- A bar across the top of a robot's elbow that holds the servo-on lamp out where people see it.
- Datum: the middle of a flat cast pad, about 122 mm long crosswise and 27 mm wide, with M6 threads 48 mm to either side.
- The lamp screws in with an M27 x 1 thread, 12 mm long. It has to start beyond the elbow's cover, which ends 260 mm to the left.
- Its 4 mm lead arrives from behind, 110 mm left of the datum, through a rubber grommet for a 14 mm hole.
- A solid core, 24.8 mm thick and 130 mm long, lies inside at the middle and takes the screws' clamping force.
- To the right there is room for 400 mm.
- People will hold on to it: allow 200 N at either end.
- Make 400 a year.

The lead has to run inside, so the bar is a tube. A stock size of 32 x 3.5 mm in 6061-T6 suits both neighbours: its 25 mm bore takes the core, and the wall can be threaded M27 x 1 with 2.5 mm left outside the thread. The tube is sawn, then drilled and tapped in a jig.

The left end lies at 270 mm, 10 mm beyond the cover. The thread there is 15 mm deep, so the lamp seats before it runs out. The right end runs out to 358 mm.

Two 6.6 mm holes pass through both walls at 48 mm either side, over the core. The 14 mm hole for the lead goes through the rear wall only, and at 110 mm it is clear of the core's end at 65 mm.

A 200 N pull at the long end acts 310 mm from the nearer screw. Even with the holes taken off and the core ignored, that gives 62,000 / 1,430 = 43 MPa.

CAD program (CadQuery, mm):

```python
"""Lamp bar. The origin is on the tube's axis, 16 above the middle of the pad; x points forward, y to the left, z up."""

import math
import cadquery as cq

PITCH = 1
CLEARANCE = 6.6
BAR_D, BAR_WALL, BAR_FROM, BAR_TO = 32, 3.5, -358, 270
BAR_SCREWS = [(0, -48), (0, 48)]
LAMP_M = 27
LAMP_THREAD = 12
LAMP_LEAD, LEAD_HOLE = 110, 14


def point_of(d):
    """The length of a drill's point: 118 degrees in the jig."""
    return d / 2 / math.tan(math.radians(59))


bore = BAR_D - 2 * BAR_WALL
core = LAMP_M - PITCH
depth = LAMP_THREAD + 3
deep = depth + 2 * PITCH  # drilled two pitches deeper

# The tube, with the lamp's thread and the drill's point running out into the bore
bar = (
    cq.Workplane("XY")
    .polyline([
        (bore / 2, BAR_FROM),
        (BAR_D / 2, BAR_FROM),
        (BAR_D / 2, BAR_TO),
        (LAMP_M / 2, BAR_TO),
        (LAMP_M / 2, BAR_TO - depth),
        (core / 2, BAR_TO - depth),
        (core / 2, BAR_TO - deep),
        (bore / 2, BAR_TO - deep - point_of(core - bore)),
    ])
    .close()
    .revolve(360, (0, 0, 0), (0, 1, 0))
)

# Clearance holes for screws
bar = bar.cut(
    cq.Workplane("XY").pushPoints(BAR_SCREWS).circle(CLEARANCE / 2).extrude(BAR_D, both=True)
)

# The lamp's lead passes through the rear wall only
bar = bar.cut(
    cq.Workplane("YZ", origin=(0, LAMP_LEAD, 0)).circle(LEAD_HOLE / 2).extrude(-BAR_D)
)

result = bar
```
